We need the driven wheel of the first gear stage in a robot joint. The servo's pinion is steel: 16 teeth, module 0.8, 20°, shift +0.3, 4.4 mm wide, at 22.4 mm centres. The stage reduces by 2.5.

The wheel sits on a steel shaft's hexagon, 4.93 mm across flats and 4.05 mm long, between a 6 mm step and an E-clip. It slides on from the clip's side. A round wall near its outer face leaves 34.6 mm across.

Peak torque on the shaft is 3 N m, in both directions. It rocks through ±144° at up to 220°/s and is greased, inside a dry hull. There are sixteen in each robot, and the robot has to float, so grams count. 80 a year.

The ratio asks for 40 teeth, and a shift of −0.3 keeps the 22.4 mm centres with the pinion. The tips come to 33.1 mm across, inside the wall.

Tooth load is 3/0.016 = 188 N. On a 4 mm face, with a form factor of 0.3, the root sees 188/(4 × 0.8 × 0.3) = 196 MPa. 7075-T6 yields near 500 MPa, so steel is not needed for strength. Bare aluminium would wear against the steel pinion, so the teeth are hard-anodised and greased.

Six 7 mm holes on an 8.7 mm radius take out weight. They leave 2.6 mm under the teeth and 1.7 mm between holes.

The hexagon is broached 5.0 mm across, with a 6.2 mm countersink on the side that goes on first. The blank is turned, drilled and broached, then hobbed while held on its hexagon, so the teeth run true to the bore that drives them.

The model, in CadQuery:

```python
"""Spur gear."""

import math
import cadquery as cq

MODULE = 0.8
GEAR_TEETH = 40
SHIFT = 0.3
BACKLASH = 0.04
GEAR_T = 4
GEAR_HEX = 5
GEAR_HOLE_R = 8.7
GEAR_HOLE_D = 7
GEAR_MOUTH = 6.2


def polar(r, angle):
    return r * math.cos(math.radians(angle)), r * math.sin(math.radians(angle))


def tip_radius(teeth, shift):
    return MODULE * (teeth / 2 + 1 + shift)


def toothed(teeth, shift, backlash=BACKLASH):
    """Outline of a 20 degree involute spur gear with a tooth on +x."""
    pitch, tip = MODULE * teeth / 2, tip_radius(teeth, shift)
    base, root = pitch * math.cos(math.radians(20)), tip - 2.25 * MODULE
    involute = lambda r: math.sqrt((r / base) ** 2 - 1) - math.acos(base / r)
    thick = MODULE * (math.pi / 2 + 2 * shift * math.tan(math.radians(20))) - backlash
    half = lambda r: math.degrees(thick / 2 / pitch + involute(pitch) - involute(max(r, base)))
    low, step = max(base, root), 360 / teeth
    mid = low + 0.4 * (tip - low)
    outline = cq.Workplane("XY").moveTo(*polar(root, -half(root)))
    for k in range(teeth):
        a = k * step
        if low > root:
            outline = outline.lineTo(*polar(low, a - half(low)))
        outline = (
            outline
            .threePointArc(polar(mid, a - half(mid)), polar(tip, a - half(tip)))
            .threePointArc(polar(tip, a), polar(tip, a + half(tip)))
            .threePointArc(polar(mid, a + half(mid)), polar(low, a + half(low)))
        )
        if low > root:
            outline = outline.lineTo(*polar(root, a + half(root)))
        outline = outline.threePointArc(polar(root, a + step / 2), polar(root, a + step - half(root)))
    return outline.close()


def countersink(d, z, way):
    """The cone of a lead-in, d across at its mouth on the level z, which opens toward +z (1) or -z (-1)."""
    return cq.Workplane(obj=cq.Solid.makeCone(d / 2, 0, d / 2, cq.Vector(0, 0, z), cq.Vector(0, 0, -way)))


def bolt_places(r, angles):
    return [polar(r, a) for a in angles]


GEAR_HOLES = bolt_places(GEAR_HOLE_R, range(30, 360, 60))

gear = (
    toothed(GEAR_TEETH, -SHIFT)
    .extrude(GEAR_T)
    .cut(cq.Workplane("XY").polygon(6, GEAR_HEX / math.cos(math.radians(30))).extrude(GEAR_T))
    .cut(cq.Workplane("XY").pushPoints(GEAR_HOLES).circle(GEAR_HOLE_D / 2).extrude(GEAR_T))
    .cut(countersink(GEAR_MOUTH, GEAR_T, 1))
)

result = gear
```
